When a cleaning robot reaches its charging dock, two small contacts tell it that the dock is there. They sit on a plastic block between two large charging bars. Datum: the middle of this contact, on the block's face.

- Block: wall 3 mm thick, with 4.5 mm holes 16 mm to each side; M4 × 8 screws come from behind.
- Charging bars at 28.8 V: their edges are 16 mm above and below.
- The second signal contact's middle is 66 mm away. The block's rim is 33 mm away on the other side.
- The touching face must lie 10 mm ahead of the block.
- The dock's sprung pin is 4 mm across and arrives within 20 mm sideways and 2 mm in height.
- Current: milliamps. Several dockings a day; damp, with detergent film.
- 2,000 a year.

The pin's scatter sets the face. It can touch anywhere within 22 mm sideways and 4 mm in height, so I make the bar 55 × 10 mm with 3 mm corners. Being only 10 mm high, it keeps 11 mm of air to each 28.8 V bar, and 11 mm to its twin.

The face has to stand 10 mm off the block, so the bar is cut from 10 mm copper plate by laser and needs no spacer. That is far more copper than milliamps ask for. The thickness pays for itself in another way: it holds blind M4 threads from behind, 6.5 mm deep, and the front stays plain, with no screw head to catch the pin. An M4 × 8 screw through the 3 mm wall engages 5 mm and can't bottom.

Bare copper would tarnish under detergent, and a weak signal can't break through the film. The bar is tumbled and nickel-plated.

The model, in FreeCAD:

```python
"""Signal contact."""

import FreeCAD as App
import Part
from FreeCAD import Vector

SIGNAL_BAR = (55, 10)
BAR_T = 10
SIGNAL_SCREW_X = 16
BAR_THREAD = 6.5

size = SIGNAL_BAR
threads_x = (-SIGNAL_SCREW_X, SIGNAL_SCREW_X)

bar = Part.makeBox(size[0], size[1], BAR_T, Vector(-size[0] / 2, -size[1] / 2, 0))
bar = bar.makeFillet(3, [e for e in bar.Edges if e.BoundBox.ZLength > BAR_T / 2])
bar = bar.cut([Part.makeCylinder(4 / 2, BAR_THREAD, Vector(x, 0, 0)) for x in threads_x])

result = bar
Part.show(result)
```
